- Back and side walls of an outdoor control cabinet on a tracker's post. Roof, floor and door are separate pieces, made to suit.
- Datum: the middle of the back's outer face; x to the right as one faces the door, y up, z toward the door.
- Two hangers behind it have M8 threads at x ±100, y ±90. Their screws also hold an equipment plate, 240 x 360, that goes in from the front.
- Cables enter from the post through a rubber grommet for a 63 hole, at x 0, y 25.
- A standard 22 mm stop button belongs on the left wall, in easy reach.
- The door closes on a foam seal 7 wide, which needs a flat seat.
- IP54; contents of a few kilograms.
- Production: 300 a year.

Every seam is a possible leak, so back and both sides are one sheet of DC01, 1.5 thick, laser-cut and folded. That leaves roof and floor to weld in, and the shell is powder-coated afterwards.

It is 280 wide, 400 high and 116 deep. The front edges turn in by 18. These lips stiffen the open side and give the foam its flat seat. Between them 244 stays open, enough for the 240 plate to pass straight in. The lips are folded before the sides, while the brake can still reach them.

Four 9 mm holes in the back match the hangers' M8 threads, so one set of screws holds plate and box together. The 63 hole takes the grommet. The stop button has a 22.5 hole in the left wall at y 10 and z 52.

CAD program (OpenSCAD, mm):

```openscad
// Control box. Back and sides in one; roof and floor are welded in.

$fn = 96;

BOX_W = 280;
BOX_H = 400;
BOX_DEPTH = 116;
BOX_T = 1.5;
BOX_BEND = 1.5;
BOX_LIP = 18;
BOX_SCREWS = [200, 180];
ENTRY_D = 63;
ENTRY_Y = 25;
STOP_HOLE = 22.5;
FITTING_Z = 52;
STOP_Y = 10;
CLEAR_8 = 9;
eps = 0.01;

module corners(w, h, z = 0) {
    for (i = [-1, 1], j = [-1, 1])
        translate([i * w / 2, j * h / 2, z]) children();
}

// Hole that goes down from the origin.
module drill(d, depth) {
    translate([0, 0, -depth - eps]) cylinder(d = d, h = depth + 2 * eps);
}

module rounded_rectangle(w, h, r) {
    offset(r = r) square([w - 2 * r, h - 2 * r], center = true);
}

// Sheet bent to a U that stands on its back, with lips turned in.
module channel_section(w, depth, t, bend, lip) {
    difference() {
        translate([0, depth / 2]) difference() {
            rounded_rectangle(w, depth, bend + t);
            rounded_rectangle(w - 2 * t, depth - 2 * t, bend);
        }
        translate([-w / 2 + lip, depth - t - eps])
            square([w - 2 * lip, t + 2 * eps]);
    }
}

difference() {
    rotate([90, 0, 0])
        linear_extrude(height = BOX_H, center = true)
            channel_section(BOX_W, BOX_DEPTH, BOX_T, BOX_BEND, BOX_LIP);

    corners(BOX_SCREWS[0], BOX_SCREWS[1], BOX_T) drill(CLEAR_8, BOX_T);
    translate([0, ENTRY_Y, BOX_T]) drill(ENTRY_D, BOX_T);

    // stop button
    translate([-BOX_W / 2, STOP_Y, FITTING_Z])
        rotate([0, -90, 0]) drill(STOP_HOLE, BOX_T);
}
```
